An instrument frame turns about a level axis. Empty, it is 5.5 N·m heavy on its payload side. Two equal weights on the opposite face, one either side of the opening, must cancel this; they also carry thin plates that balance each payload.

From the axis, the mounting pads lie 116 mm down. On each side two pads reach from 66 to 156 mm either way along the axis, and from 195 to 263 mm across it. The pads are 6 mm thick and have 9 mm holes; the M8 threads are in the frame behind them, 209 mm across, at ±83 and ±139 mm along. Between the pads the frame's face lies 1 mm behind theirs. The opening ends at 195 mm across and must stay free for the payload.

Up to 16 plates, 3 mm each, go on each weight, flat, on two M8 screws 100 mm apart. Everything must stay within a 343 mm radius of the axis. Speeds reach 300°/s, indoors. Make 40 a year.

Mass in little room calls for steel, and S235 flat bar needs only milling and drilling. Blackening is enough indoors.

The bar is 312 × 60 × 16 mm. Its length ends with the pads, and its width runs from 196 to 256 mm across, clear of the opening. It weighs 2.27 kg less its holes, and its centre is 124 mm below the axis, so two bars give 2 × 2.27 × 9.81 × 0.124 = 5.5 N·m.

Four counterbored holes, 17 mm off the centre line, meet the frame's M8 threads. The counterbores are 9 mm deep for 8 mm heads, so the balance plates lie flat over them. Two M8 threads, 50 mm either side of the middle, go right through and take stacks of different height. The frame is only 1 mm behind them, so each stack needs screws at most 16 mm longer than its height: longer ones can bottom on the frame and leave the plates loose. With 16 plates the outer corner is at √(256² + 180²) = 313 mm, inside the limit.

The part in build123d (millimetres):

```python
"""Balance bar. Its middle is the origin, 226 across from the frame's axis. z = 0 lies on the pads, 116 from the axis, and z points away from the axis; x runs along the axis, y toward the opening."""

import math
from dataclasses import dataclass
from build123d import *

PITCH = {3: 0.5, 4: 0.7, 5: 0.8, 6: 1, 8: 1.25, 10: 1.5, 12: 1.75, 16: 2, 20: 2.5}  # ISO 261 coarse
CLEAR = {3: 3.4, 4: 4.5, 5: 5.5, 6: 6.6, 8: 9, 10: 11, 12: 13.5, 16: 18, 20: 22}  # ISO 273
COUNTERBORE = {4: 8, 5: 10, 6: 11, 8: 15, 10: 18, 12: 20}  # DIN 974
DRILL_POINT = 140
EDGE = 0.5
SLOT_TRAVEL = 2


@dataclass
class Holes:
    """Like holes that go into a face. depth: of the full diameter or the thread; seat: a counterbore's diameter and depth."""
    face: Plane
    at: list
    d: float
    depth: float
    kind: str = "drill"
    through: bool = True
    seat: tuple = None
    sink: float = 0
    pitch: float = 0
    run_out: float = 0

    @property
    def drill(self):
        return round(self.d - {"drill": 0, "ream": 0.2, "tap": self.pitch}[self.kind], 1)

    @property
    def drilled(self):
        return self.depth + (0 if self.through else self.run_out)

    @property
    def places(self):
        """Where the screws' heads bear."""
        return [self.face.location * Pos(x, y, -self.seat[1] if self.seat else 0) for x, y in self.at]


def tapped(face, at, m, depth, through=False, pitch=0):
    return Holes(face, at, m, depth, "tap", through, pitch=pitch or PITCH[m], run_out=3 * (pitch or PITCH[m]))


def bolted(face, at, m, depth, sunk=0):
    return Holes(face, at, CLEAR[m], depth, seat=(COUNTERBORE[m], sunk) if sunk else None)


def above(z):
    return Plane.XY.offset(z)


def below(z):
    return Plane((0, 0, z), (1, 0, 0), (0, 0, -1))


def polar(r, angle):
    return r * math.cos(math.radians(angle)), r * math.sin(math.radians(angle))


def circle(d, count, start=0):
    return [polar(d / 2, start + 360 * k / count) for k in range(count)]


def corners(x, y):
    return [(x, y), (-x, y), (-x, -y), (x, -y)]


PAD_Y = 111
PAD_HOLE_Y = 28
PLATE_SCREW_X = 209
PLATE_SCREWS = corners(PLATE_SCREW_X, PAD_Y - PAD_HOLE_Y) + corners(PLATE_SCREW_X, PAD_Y + PAD_HOLE_Y)
BALANCE_BAR = (312, 60, 16)
BALANCE_BAR_X = 226
BALANCE_SCREWS = circle(100, 2)


def cutter(section):
    return Solid.revolve(Face(Wire.make_polygon([(r, 0, z) for r, z in section])), 360, Axis.Z)


def slot_cutter(h):
    with BuildPart() as tool:
        for wide, depth, taper in ((h.d, h.depth, 0), (h.d + 2 * EDGE, 2 * EDGE, 45)):
            with BuildSketch(below(0)):
                SlotCenterToCenter(SLOT_TRAVEL, wide)
            extrude(amount=depth, taper=taper)
    return tool.part.moved(h.face.location)


def cut(*patterns):
    """Drills, taps, reams, sinks and slots the holes in the part that is being built."""
    tools = [slot_cutter(h) for h in patterns if h.kind == "slot"]
    for h in (h for h in patterns if h.kind != "slot"):
        r, mouth = h.d / 2, [(h.d / 2, 0)]
        if h.seat:
            mouth = [(h.seat[0] / 2, 0), (h.seat[0] / 2, -h.seat[1]), (r, -h.seat[1])]
        if h.sink:
            mouth = [(h.sink / 2, 0), (r, r - h.sink / 2)]
        if h.through:
            end = [(r, -h.depth - 1), (0, -h.depth - 1)]
        else:
            point = h.drill / 2 / math.tan(math.radians(DRILL_POINT / 2))
            end = [(r, -h.depth), (h.drill / 2, -h.depth), (h.drill / 2, -h.drilled), (0, -h.drilled - point)]
        tool = cutter([(0, 1), (mouth[0][0], 1), *dict.fromkeys(mouth[not h.sink:] + end)])
        tools += [tool.moved(h.face.location * Pos(x, y)) for x, y in h.at]
    if tools:
        add(tools, mode=Mode.SUBTRACT)


def oblongs(plane, size, at=((0, 0),), radius=0):
    with BuildSketch(plane) as sketch:
        with Locations(*at):
            RectangleRounded(*size[:2], radius) if radius else Rectangle(*size[:2])
    return sketch.sketch


BALANCE_BAR_HOLES = [bolted(above(BALANCE_BAR[2]), [(y, BALANCE_BAR_X - x) for x, y in PLATE_SCREWS if x > 0], 8, BALANCE_BAR[2], 9),
                     tapped(above(BALANCE_BAR[2]), BALANCE_SCREWS, 8, BALANCE_BAR[2], True)]
size = BALANCE_BAR
holes = BALANCE_BAR_HOLES
radius = 0

with BuildPart() as part:
    extrude(oblongs(Plane.XY, size, radius=radius), size[2])
    cut(*holes)

result = part.part
```
